Where a welding robot's tool flange turns, the narrow gap round the gearbox's output faces the arc. A fixed ring must shield it and carry the fixed half of the joint's zero mark. Heights are from the gearbox case's front face.

- Case: 60 mm across, with a 47.96 mm spigot 1.5 mm high and eight M2.5 threads, 6 mm deep, on a 54 mm circle.
- Output: 44 mm across, turning, up to a height of 6 mm. The 44 mm neck of the tool flange follows it.
- The flange's 50 mm disc turns above a height of 10 mm.
- Zero mark: a 3 mm gauge pin passes a notch in the flange at radius 25.5 and enters the ring.
- No load but spatter. 300 a year.

The room is 10 mm high and has to hold the ring and its screw heads. At 6 mm thick, with 2.5 mm heads, the ring leaves 1.5 mm to the turning flange.

The bore is 45 mm, so only 0.5 mm stays open round the 44 mm output and spatter has little way in. Behind, a 48 mm recess 2 mm deep drops over the case's spigot and centres the ring, which keeps that gap even. The outside is 60 mm, flush with the case.

Eight 2.9 mm holes take the M2.5 screws. The zero hole is reamed to 3 mm, 3 deep, midway between two of them.

Aluminium 6061 is easy to turn and light at the arm's end. The ring is turned, drilled on the mill and painted.

The part in CadQuery (millimetres):

```python
"""Nose ring."""

import cadquery as cq

SMALL_MASTER_PIN = 3
CLEAR = {2.5: 2.9, 3: 3.4, 4: 4.5, 5: 5.5, 6: 6.6, 8: 9, 10: 11, 12: 13.5, 16: 18}

OUT_D = 44
NOSE_D, NOSE_T, NOSE_CIRCLE, NOSE_PILOT = 60, 6, 54, 48
TOOL_D = 50

result = (
    cq.Workplane("XY")
    .circle(NOSE_D / 2)
    .circle((OUT_D + 1) / 2)
    .extrude(NOSE_T)
    .cut(cq.Workplane("XY").circle(NOSE_PILOT / 2).extrude(2))
    .faces("<Z or >Z")
    .edges()
    .chamfer(0.3)
    .faces(">Z")
    .workplane(origin=(0, 0, 0))
    .polarArray(NOSE_CIRCLE / 2, 22.5, 360, 8)
    .hole(CLEAR[2.5])
    .faces(">Z")
    .workplane(origin=(0, 0, 0))
    .pushPoints([(0, -(TOOL_D + 1) / 2)])
    .hole(SMALL_MASTER_PIN, 3)
)
```
